Job: carry the floating rear bearing of a servo motor and join the terminal ring to the brake housing. z = 0 is the ring's face, z = 8.5 the housing's.
- Ring: recess 72 H7, 2.3 deep. Housing: recess 71 H7, 2.3 deep. Outline 79.5 square, flats 51, corner grooves R6.5.
- Bearing: 35 x 11, front at z = -1, loaded with 149 N across. Behind it a wave washer, 34.6 across and 1.7 high when pressed.
- A square hub on the shaft, 26.6 over its corners, turns from z = 10.8 back. The brake's turning disc, 33 across, starts at z = 15.
- Four M4 screws at (-21, 35.5) and each quarter turn; heads 7 across and 4 high, below the housing's face.
- Four M3 screws from the housing at (14.5, 35.3) and each quarter turn, ending at z = 2.5.
- Phase wires pass toward +x at the ring's face, 14 wide.
- 100 °C; 30,000 a year.

A bearing hub on a thin web, with a spigot on each side, draws cleanly from a two-part die, so this is an A380 die casting. The front spigot and the bearing seat are turned in one holding, which keeps the bearing true to the stator.

The hub reaches from z = -1.5 to 14, through the web, so bearing and washer need no extra length. Its wall is 3 mm at the web, and draft thins it to 2.6 mm at the mouth. The seat's floor lies at z = 11.7, which presses the washer to 1.7. A 28.4 mm hole lets the square hub turn, and 1 mm remains to the brake's disc.

The web is 3 mm thick. Notches in four lobes seat the M4 heads at z = 4, so they end 0.5 below the rear face. The M3 holes are threaded in the bracket itself and give 6 mm of grip. A gap in the front spigot lets the phase wires through.

The model, in OpenSCAD:

```openscad
// Rear bracket.

$fn = 128;

BODY = 79.5;
FLAT = 51;
GROOVE_R = 6.5;
EDGE_R = 1.5;
BRACKET_Z = 85;
HOUSING_Z = 93.5;
BRACKET_L = HOUSING_Z - BRACKET_Z;
LOBE_X = 21;  // a screw in a lobe
LOBE_Y = 35.5;
NOTCH_R = 5;
HEAD_SEAT_Z = 89;
STOCK = 0.5;
DRAFT = 1;
CORE_DRAFT = 2;
CAST_R = 1;
LEAD_IN = 0.4;  // chamfer and play of spigots and seats
SLIP = 0.02;
CLEAR = 4.5;
SPIGOT_H = 2;
REAR_BEARING = [15, 35, 11, 21.4];  // 6202, floating
REAR_BEARING_Z = 84;
WAVE_H = 1.7;
RING_RECESS = 72;
WINDOW_W = 14;
BRACKET_POCKET = 68;
BRACKET_WEB = 3;
BRACKET_SPIGOT = 71;
REAR_HUB_D = 41;
REAR_HUB_Z = [83.5, 99];
REAR_FLOOR = REAR_BEARING_Z + REAR_BEARING[2] + WAVE_H;
REAR_HOLE = 28.4;
FIX_X = 14.5;
FIX_Y = 35.3;
EPS = 0.01;

function pinwheel(x, y) = [[x, y], [-y, x], [-x, -y], [y, -x]];

// How far a wall of that height leans at that draft.
function lean(height, angle) = height * tan(angle);

THROUGH_SCREWS = pinwheel(-LOBE_X, LOBE_Y);
COVER_SCREWS = pinwheel(LOBE_X, LOBE_Y);
HOUSING_SCREWS = pinwheel(FIX_X, FIX_Y);

function xy(p) = [p[0], p[1]];
function unit(v) = v / norm(v);

// The arc of radius r that rounds corner p between its neighbours a and b.
function corner_arc(a, p, b, r, steps) =
    let (
        u = unit(a - p),
        v = unit(b - p),
        half = acos(u * v) / 2,
        centre = p + unit(u + v) * r / sin(half),
        start = p + u * r / tan(half) - centre,
        from = atan2(start[1], start[0]),
        sweep = sign(cross(-u, v)) * (180 - 2 * half)
    )
    [for (i = [0 : steps]) centre + r * [cos(from + sweep * i / steps), sin(from + sweep * i / steps)]];

// A flat outline; a third number rounds that corner.
function rounded(points, steps = 6) =
    let (n = len(points))
    [for (i = [0 : n - 1])
        let (p = points[i])
        each len(p) == 3
            ? corner_arc(xy(points[(i + n - 1) % n]), xy(p), xy(points[(i + 1) % n]), p[2], steps)
            : [p]];

// An outline of (radius, z), revolved about z.
module revolved(points) {
    rotate_extrude() polygon(rounded(points));
}

// The outline of the body, or of the room inside a wall.
function body_corners(size, wall = 0) =
    let (
        out = size / 2 - wall,
        flat = FLAT / 2 - wall,
        edge = EDGE_R - wall,
        quarter = [[out, flat, edge], [flat, flat, GROOVE_R + wall], [flat, out, edge]]
    )
    [for (k = [0 : 3]) for (c = quarter)
        let (p = pinwheel(c[0], c[1])[k]) [p[0], p[1], c[2]]];

// The body drawn out along z; it narrows as it goes.
module drafted_body(height, angle) {
    low = rounded(body_corners(BODY), 16);
    high = rounded(body_corners(BODY, lean(height, angle)), 16);
    n = len(low);
    polyhedron(
        points = concat([for (p = low) [p[0], p[1], 0]], [for (p = high) [p[0], p[1], height]]),
        faces = concat(
            [[for (i = [0 : n - 1]) i]],
            [[for (i = [0 : n - 1]) 2 * n - 1 - i]],
            [for (i = [0 : n - 1]) [i, n + i, n + (i + 1) % n]],
            [for (i = [0 : n - 1]) [i, n + (i + 1) % n, (i + 1) % n]]
        )
    );
}

// A pocket round the screw at x, y that is open to both faces of its lobe.
module notch(x, y, r_floor, r_top, height) {
    hull()
        for (i = [0, 12], j = [0, 12])
            translate([x + sign(x) * i, y + sign(y) * j, 0])
                cylinder(r1 = r_floor, r2 = r_top, h = height);
}

// What is turned away round a spigot and from the face that it stands on.
module spigot_cut(diameter, root, tip, out = 60) {
    r = diameter / 2;
    way = sign(tip - root);
    revolved([[out, root], [r, root], [r, tip - way * LEAD_IN], [r - LEAD_IN, tip],
              [r - 5, tip], [r - 5, tip + way], [out, tip + way]]);
}

// What is turned away in a recess and from the face round it.
module recess_cut(diameter, face, bottom, out = 60) {
    r = diameter / 2;
    way = sign(bottom - face);
    revolved([[out, face], [r + LEAD_IN, face], [r, face + way * LEAD_IN], [r, bottom],
              [0, bottom], [0, face - way], [out, face - way]]);
}

module bracket_casting() {
    face = -STOCK;
    back = BRACKET_L + STOCK;
    web = BRACKET_L - BRACKET_WEB;
    front_tip = -SPIGOT_H - STOCK;
    rear_tip = BRACKET_L + SPIGOT_H + STOCK;
    hub = REAR_HUB_D / 2;
    hub_front = REAR_HUB_Z[0] - BRACKET_Z - STOCK;
    hub_back = REAR_HUB_Z[1] - BRACKET_Z;
    bottom = REAR_FLOOR - BRACKET_Z - STOCK;
    pocket = BRACKET_POCKET / 2;
    seat = REAR_BEARING[1] / 2 - STOCK + 0.1;
    head_seat = HEAD_SEAT_Z - BRACKET_Z;

    difference() {
        union() {
            difference() {
                union() {
                    translate([0, 0, face]) drafted_body(back - face, DRAFT);
                    revolved([[0, front_tip], [RING_RECESS / 2 + 0.4, front_tip],
                              [RING_RECESS / 2 + 0.6, face], [0, face + EPS]]);
                    revolved([[0, back - EPS], [BRACKET_SPIGOT / 2 + 0.6, back],
                              [BRACKET_SPIGOT / 2 + 0.4, rear_tip], [0, rear_tip]]);
                }
                revolved([[0, rear_tip + EPS], [pocket - 0.5, rear_tip + EPS],
                          [pocket - 0.8, BRACKET_L, CAST_R], [0, BRACKET_L]]);
                revolved([[0, front_tip - EPS], [pocket, front_tip - EPS],
                          [pocket - 0.5, web, 1.5], [0, web]]);
            }
            // hub of the rear bearing
            revolved([[0, hub_front], [hub - 0.4, hub_front], [hub, web, CAST_R], [hub + 2, web],
                      [hub + 2, BRACKET_L], [hub, BRACKET_L, CAST_R], [hub - 0.3, hub_back, CAST_R],
                      [0, hub_back]]);
        }
        revolved([[0, hub_front - EPS], [seat, hub_front - EPS], [seat - 0.55, bottom, 0.8],
                  [REAR_HOLE / 2 + 0.2, bottom], [REAR_HOLE / 2 - 0.1, hub_back + EPS],
                  [0, hub_back + EPS]]);
        for (p = THROUGH_SCREWS) {
            translate([0, 0, head_seat])
                notch(p[0], p[1], NOTCH_R + 0.1 - lean(back - head_seat, 4), NOTCH_R + 0.1,
                      back - head_seat + EPS);
            translate([p[0], p[1], face - EPS])
                cylinder(r1 = CLEAR / 2, r2 = CLEAR / 2 + 0.3, h = head_seat - face + 2 * EPS);
        }
        for (p = COVER_SCREWS)
            translate([p[0], p[1], face - EPS])
                cylinder(r1 = 2, r2 = 2 + lean(back - face, CORE_DRAFT), h = back - face + 2 * EPS);
        // the phase cores pass a gap in the front spigot
        translate([pocket - 3, 0, 0])
            rotate([90, 0, 90])
                linear_extrude(8)
                    polygon([[-WINDOW_W / 2, face], [WINDOW_W / 2, face],
                             [WINDOW_W / 2 + 0.3, front_tip - EPS],
                             [-WINDOW_W / 2 - 0.3, front_tip - EPS]]);
    }
}

difference() {
    bracket_casting();
    spigot_cut(RING_RECESS - SLIP, 0, -SPIGOT_H);
    spigot_cut(BRACKET_SPIGOT - SLIP, BRACKET_L, BRACKET_L + SPIGOT_H);
    recess_cut(REAR_BEARING[1], REAR_HUB_Z[0] - BRACKET_Z, REAR_FLOOR - BRACKET_Z,
               out = REAR_HUB_D / 2 + 1);
    for (p = HOUSING_SCREWS)
        translate([p[0], p[1], -5]) cylinder(d = 3, h = BRACKET_L + 10);
}
```
